A welding robot's pedestal needs a base that spreads its load onto a workshop floor. Dimensions run from the plate's centre.

- Four M16 floor anchors stand on a 420 mm square; holes drilled in concrete wander by a millimetre or two.
- A column, 300 mm square outside with 50 mm corner radii, is welded on centrally.
- Four upright ribs, 15 mm thick, are welded on along the centre lines. They reach 242 mm from the centre.
- Robot moves tilt the pedestal with up to 2.8 kN m at the floor, in any direction.
- The column's inside must be vented downward.
- Quantity: 2,000 a year.

The tilt is worst across the diagonal, where one anchor pulls 2.8 kN m / 0.594 m = 4.7 kN.

I use a flat S235 plate, laser cut, since it welds well and needs no machining. At 500 mm square it leaves 8 mm beyond the ribs for their welds and 40 mm from each anchor's centre to the edge.

The anchor's pull acts 106 mm outside the column's corner, across a strip 324 mm wide. At 20 mm thick the stress is 4,700 × 106 / (324 × 20²/6) = 23 N/mm², so the plate stays stiff as well as safe.

The anchor holes are 20 mm, which gives an M16 stud 2 mm of room all round. A 40 mm hole in the middle vents the column.

The model, in CadQuery:

```python
"""Foot plate."""

import cadquery as cq

PLATE_T = 20
FOOT_PLATE = 500
VENT = 40
ANCHOR_SPAN = 420
ANCHOR_HOLE = 20

plate = (
    cq.Workplane("XY")
    .rect(FOOT_PLATE, FOOT_PLATE)
    .extrude(PLATE_T)
    .edges("|Z")
    .fillet(5)
)

plate = (
    plate.cut(
        cq.Workplane("XY")
        .rarray(ANCHOR_SPAN, ANCHOR_SPAN, 2, 2)
        .circle(ANCHOR_HOLE / 2)
        .extrude(PLATE_T)
    )
    .cut(cq.Workplane("XY").circle(VENT / 2).extrude(PLATE_T))
)

result = plate
```
